This part closes the rear of a drone's fuselage and carries its tail, which twists it with up to 1,300 N mm, and its pusher motor, which gives 17 N of forward thrust and 0.35 N m. Measured from the bottom of the front joint, a rounded section 64 mm wide and 72 mm high in a 0.7 mm skin, two 2.2 mm deck screws come up at 27.5 mm to each side, 11 mm ahead, through a deck whose top is at 18.5 mm; the tail's flat base sits at 69.5 mm with M2 screws 19 mm to each side, 7 and 59 mm aft; and the motor plate stands 82 mm aft, its axis at 50 mm, with M2.5 screws 16 mm to each side and 11 mm above and below. The heads of the motor's own screws stand 1.7 mm ahead of this plate, up to 12.4 mm from the axis. Servo plugs 7.6 mm wide come down at both sides 45 mm aft, and three 3.6 mm motor wires pass 11.5 mm below the axis; we build 100 a year, for dry weather. The skin widens forward and parts at 16 mm: the upper shell is bonded to this part, and the lower one is screwed on from below and must come off again.

Four interfaces meet in one tapering hollow body. Printing it in PA12 powder gives the closed shape, bosses and undercuts without a mould, and paint finishes the outside.

The skin is 0.9 mm, because the body's curvature stiffens it. The end wall is 2 mm, where the thrust arrives. Its four bosses, 7 mm wide and 6 mm deep, take M2.5 inserts. Each sees 17 / 4 = 4.3 N of thrust, and 0.35 N m / (4 × 19.4 mm) = 4.5 N from torque.

A 7 mm spigot enters the fuselage with 0.2 mm left for glue. It widens forward with the skin, so it goes into the upper shell from below and is glued to that alone; the lower shell closes over it dry. Two lugs reach forward over the deck to take its screws.

The top is cut flat for the tail's base, with four bosses for M2 inserts. The tail's twist pulls on the two of one side with 1,300 / 38 / 2 = 17 N each. An 8.4 mm notch across the sides lets the servo leads drop in together with the tail. The end wall is open round the motor's axis, with a 12 mm wide window below for the wires.

The part in FreeCAD (millimetres):

```python
"""Tail block. x runs to the left, y aft and z up; the bottom of the front joint is at y = 494, z = 80. The saddle is the tail's base."""

import math
import FreeCAD as App
import Part
from FreeCAD import Vector

SIDES = (1, -1)  # left, right
GLUE = 0.1
WALL = 0.9  # printed shells
TAPPER_PILOT = 1.7
INSERT_D = 3
INSERT_BOSS = 6.5
SKIN = 0.7
LINING = SKIN + GLUE
PARTING, DRAFT = 96, 3
BELLY, ROOF, BILGE = 41, 153, 4.5
HULL_END = 494
HULL = [  # y, half width, belly, top, fullness of the shoulders, widest line
    (-12, 46.5, 43.5, 133.5, 5, PARTING), (0, 47.5, 42.5, 135.5, 5, PARTING), (26, 49.5, BELLY, 139, 5.5, PARTING),
    (65, 53, BELLY, 144, 6, PARTING), (110, 57, BELLY, 148.5, 6.5, PARTING), (160, 61, BELLY, 151.5, 7, PARTING),
    (208, 64.5, BELLY, ROOF, 7, PARTING), (260, 63, BELLY, ROOF, 7, PARTING), (320, 58, BELLY, ROOF, 7, PARTING),
    (404, 46.5, BELLY, ROOF, 6.5, PARTING), (445, 40, 55, ROOF, 6, PARTING), (HULL_END, 32, 80, 152, 6, PARTING),
    (508, 29.5, 87, 151.5, 6, PARTING)]
TAIL_END = 576
TAIL = [HULL[-2], (520, 28, 93, 152, 6, 110), (545, 25.5, 103, 151.5, 6, 122), (562, 24.5, 108, 150.5, 6, 128), (TAIL_END, 24, 111, 149, 6, 130)]
COLLAR = 7
SEAM = 0.3
DECK_T = 1.5
DECK_Z = 97
DECK_TOP = DECK_Z + DECK_T
FRAME_SCREWS = {"nose": (20, 12), "tail": (27.5, 483)}  # x, y through the deck
FIN_LEAD_Y = 45
LEAD_SLOT = (8.4, 3.2)
SADDLE_Y, SADDLE_HALF, SADDLE_Z = (HULL_END + SEAM, 560), 25.5, (149.5, 152)
SADDLE_SCREWS = [(x, y) for y in (501, 553) for x in (-19, 19)]
PUSHER_Z = 130
PUSHER_SCREWS = [(x, z) for z in (-11, 11) for x in (-16, 16)]
PHASE_WIRE, PUSHER_WINDOW = 3.6, (12, 9.3)  # the pusher's three wires leave its base through a window of this width, this far below the axis


def eased(rows, at):
    """The row at a place along the first column, on curves through the rows that never overshoot them."""
    rates = [[(v - u) / (b[0] - a[0]) for u, v in zip(a, b)] for a, b in zip(rows, rows[1:])]
    slopes = [rates[0], *([2 * p * q / (p + q) if p * q > 0 else 0 for p, q in zip(a, b)] for a, b in zip(rates, rates[1:])), rates[-1]]
    k = min(max(sum(row[0] <= at for row in rows) - 1, 0), len(rows) - 2)
    step = rows[k + 1][0] - rows[k][0]
    t = (at - rows[k][0]) / step
    return [(1 + 2 * t) * (1 - t) ** 2 * a + t * (1 - t) ** 2 * step * p + t * t * (3 - 2 * t) * b + t * t * (t - 1) * step * q
            for a, b, p, q in zip(rows[k], rows[k + 1], slopes[k], slopes[k + 1])]


def spline(points, first, last):
    """A cubic spline through the points at unit steps, with the given end derivatives."""
    count = len(points) - 1
    start, end = points[0] + first * (1 / 3), points[-1] - last * (1 / 3)
    diagonal = [3.5] + [4.0] * (count - 3) + [3.5]
    inner = [p * 6 for p in points[1:-1]]
    inner[0] = inner[0] - start * 1.5
    inner[-1] = inner[-1] - end * 1.5
    for i in range(1, count - 1):
        inner[i] = inner[i] - inner[i - 1] * (1 / diagonal[i - 1])
        diagonal[i] -= 1 / diagonal[i - 1]
    inner[-1] = inner[-1] * (1 / diagonal[-1])
    for i in range(count - 3, -1, -1):
        inner[i] = (inner[i] - inner[i + 1]) * (1 / diagonal[i])
    curve = Part.BSplineCurve()
    curve.buildFromPolesMultsKnots([points[0], start, *inner, end, points[-1]], [4] + [1] * (count - 1) + [4],
                                   [float(k) for k in range(count + 1)], False, 3)
    return curve.toShape()


def oval(y, mid, half, above, below, fullness):
    """A rounded-box section at y about the height mid. Both halves lean in from the widest line by the draft."""
    edges, knots, fine = [], 16, 400
    for high, power in zip((above, -below), fullness):
        lean = math.tan(math.radians(DRAFT)) * abs(high)
        turns = [k * math.pi / fine for k in range(fine + 1)]
        rises = [0, *(math.sin(t) ** (2 / power) for t in turns[1:-1]), 0]
        line = [Vector((half - lean * r) * math.copysign(abs(math.cos(t)) ** (2 / power), math.cos(t)), y, mid + high * r)
                for t, r in zip(turns, rises)]
        run = [0]
        for a, b in zip(line, line[1:]):
            run.append(run[-1] + (b - a).Length)
        points = [line[0]]
        for k in range(1, knots):
            s = run[-1] * k / knots
            i = sum(r <= s for r in run) - 1
            points.append(line[i] + (line[i + 1] - line[i]) * ((s - run[i]) / (run[i + 1] - run[i])))
        points.append(line[-1])
        speed = run[-1] / knots / math.hypot(lean, high)
        edges.append(spline(points, Vector(-lean, 0, high) * speed, Vector(-lean, 0, -high) * speed))
    return Part.Wire(edges)


def station(y, inset=0.0, rows=HULL):
    """The fuselage's section at y."""
    _, half, belly, top, full, mid = eased(rows, y)
    fore, aft = eased(rows, y - 1), eased(rows, y + 1)
    side, under, over = (inset * math.hypot(1, (aft[i] - fore[i]) / 2) for i in (1, 2, 3))
    return oval(y, mid, half - side, top - mid - over, mid - belly - under, (full, BILGE))


def loft(sections):
    return Part.makeLoft(sections, True, False, False, 8)


def hull(inset=0.0):
    """The fuselage between nose and tail block, running a little past both."""
    first, last, count = HULL[0][0], HULL[-1][0], 40
    return loft([station(first + (last - first) * k / count, inset) for k in range(count + 1)])


def tail_body(inset=0.0):
    first, last, count = HULL_END - inset, TAIL_END + inset, 6
    return loft([station(first + (last - first) * k / count, inset, TAIL) for k in range(count + 1)])


def slab(x=(-600, 600), y=(-200, 700), z=(-100, 300)):
    """A block between the given limits."""
    return Part.makeBox(x[1] - x[0], y[1] - y[0], z[1] - z[0], Vector(x[0], y[0], z[0]))


def rounded(box, radius, way):
    """A block with its edges along one direction rounded."""
    return box.makeFillet(radius, [e for e in box.Edges if e.tangentAt(e.FirstParameter).cross(way).Length < 1e-6])


def rod(d, start, way, length):
    return Part.makeCylinder(d / 2, length, Vector(*start), Vector(*way))


TAIL_WEB = 1.2

web, end_wall = TAIL_WEB, 2
screw_x, screw_y = FRAME_SCREWS["tail"]

block = tail_body()
block = block.cut(tail_body(WALL).common(slab(y=(HULL_END + web, TAIL_END - end_wall))))
spigot = hull(LINING + GLUE).common(slab(y=(HULL_END - COLLAR, HULL_END)))
spigot = spigot.cut(Part.Face(station(HULL_END, LINING + GLUE + WALL)).extrude(Vector(0, -COLLAR, 0)))
block = block.fuse(spigot)
ledge = slab((-SADDLE_HALF + 3, SADDLE_HALF - 3), (HULL_END, SADDLE_Y[1] + 2), (SADDLE_Z[0] - 1.5, SADDLE_Z[0]))
block = block.fuse(ledge.common(tail_body(WALL / 2)))
block = block.cut(slab(y=(HULL_END, SADDLE_Y[1] + SEAM), z=(SADDLE_Z[0], 200)))

middle = sum(SADDLE_Y) / 2 + 2
opening = slab((-14, 14), (middle - 30, middle + 30), (SADDLE_Z[0] - 4, SADDLE_Z[0]))
block = block.cut(rounded(opening, 4, Vector(0, 0, 1)))
block = block.fuse([rod(INSERT_BOSS - 1, (x, y, SADDLE_Z[0]), (0, 0, -1), 4.5) for x, y in SADDLE_SCREWS])
block = block.cut([rod(INSERT_D, (x, y, SADDLE_Z[0]), (0, 0, -1), 4.5) for x, y in SADDLE_SCREWS])

opening = slab((-15, 15), (HULL_END - 2 * web, HULL_END + 2 * web), (114 - 28, 114 + 28))
block = block.cut(rounded(opening, 9, Vector(0, 1, 0)))

for side in SIDES:
    block = block.fuse(slab((side * screw_x - 3, side * screw_x + 3), (screw_y - 3, HULL_END), (DECK_TOP, DECK_TOP + 6)))
    block = block.cut(rod(TAPPER_PILOT, (side * screw_x, screw_y, DECK_TOP), (0, 0, 1), 6))

# the servos' leads drop into this notch with the saddle
lead_y = HULL_END + FIN_LEAD_Y
block = block.cut(slab((-2 * SADDLE_HALF, 2 * SADDLE_HALF), (lead_y - LEAD_SLOT[0] / 2, lead_y + LEAD_SLOT[0] / 2),
                       (SADDLE_Z[0] - 7, SADDLE_Z[0] + 3)))

block = block.cut(rod(26, (0, TAIL_END, PUSHER_Z), (0, -1, 0), end_wall))
window_z = PUSHER_Z - PUSHER_WINDOW[1]
block = block.cut(slab((-PUSHER_WINDOW[0] / 2, PUSHER_WINDOW[0] / 2), (TAIL_END - end_wall, TAIL_END),
                       (window_z - PHASE_WIRE - 1, window_z + PHASE_WIRE + 1)))
block = block.fuse([rod(7, (x, TAIL_END, PUSHER_Z + z), (0, -1, 0), 6) for x, z in PUSHER_SCREWS])
block = block.cut([rod(3.5, (x, TAIL_END, PUSHER_Z + z), (0, -1, 0), 6) for x, z in PUSHER_SCREWS])  # M2.5 inserts

result = block.removeSplitter()
Part.show(result)
```
